The sloping steel front of a syringe pump needs a cover that labels its keys, keeps drips out of the key holes, leaves the touch screen free and lets four switches be pressed through it. From the screen's centre, the sheet has a 98 × 57 mm opening for a visible area of 95 × 54 mm; 10.5 mm key holes 63.5 mm to the right, at heights of ±7.75 and ±23.25 mm; and 4.2 mm fastener ends, flush with the surface, at (±56.5, ±33.75) and (68.5, ±32). The screen lies 2.8 mm below the sheet's outer face and is sealed to it from behind, while the switch stems stand 0.3 mm proud of that face and travel 0.25 mm. The flat area is 280 mm wide and 100 mm high, the panel is wiped with 70% ethanol, and we make 400 pumps a year.

I use 0.254 mm polyester film, printed on the reverse so that wiping with ethanol doesn't reach the ink. The keys are embossed warm, then the window and outline are cut with a steel-rule die.

The window is open, because film across it would have to be pushed down 2.8 mm to reach the screen. At 96 × 55 mm it leaves the visible area free by 0.5 mm a side and covers the cut steel edge by 1 mm.

Each key rises 0.35 mm. That clears the resting stem by 0.05 mm, so the film doesn't hold the switch down, and a full press still ends above the steel. The keys are 12 mm across on top and 12.7 mm at the foot. The foot lies 1.1 mm outside the hole, on steel, so the film can be bonded all round it, with 2.8 mm between neighbouring keys.

At 140 × 80 mm the film reaches at least 3.9 mm past every fastener end. Its corners have a 5 mm radius, as sharp ones would lift when wiped.

CAD program (OpenSCAD, mm):

```openscad
// Overlay. The origin is its middle, 7.5 mm to the right of the screen's centre; z = 0 is the steel's outer face.

$fn = 96;

overlay_w = 140;
overlay_h = 80;
overlay_r = 5;
film = 0.254;  // 10 mil film
screen_x = -7.5;
screen_w = 96;
screen_h = 55;
key_x = 56;
key_pitch = 15.5;
key_d = 12;
key_rise = 0.35;
keys = [for (k = [1.5, 0.5, -0.5, -1.5]) [key_x, key_pitch * k]];  // run, stop, forward, reverse
eps = 0.01;

module rounded_rectangle(w, h, r) {
    offset(r = r)
        square([w - 2 * r, h - 2 * r], center = true);
}

// 45 degree cones on the plane at z, carried on below it by eps
module key_cones(z) {
    for (p = keys)
        translate([p[0], p[1], z - eps])
            cylinder(h = key_rise + eps, r1 = key_d / 2 + key_rise + eps, r2 = key_d / 2);
}

difference() {
    union() {
        linear_extrude(height = film)
            difference() {
                rounded_rectangle(overlay_w, overlay_h, overlay_r);
                translate([screen_x, 0])
                    rounded_rectangle(screen_w, screen_h, 1);
            }
        key_cones(film);  // embossed keys
    }
    key_cones(0);
}
```
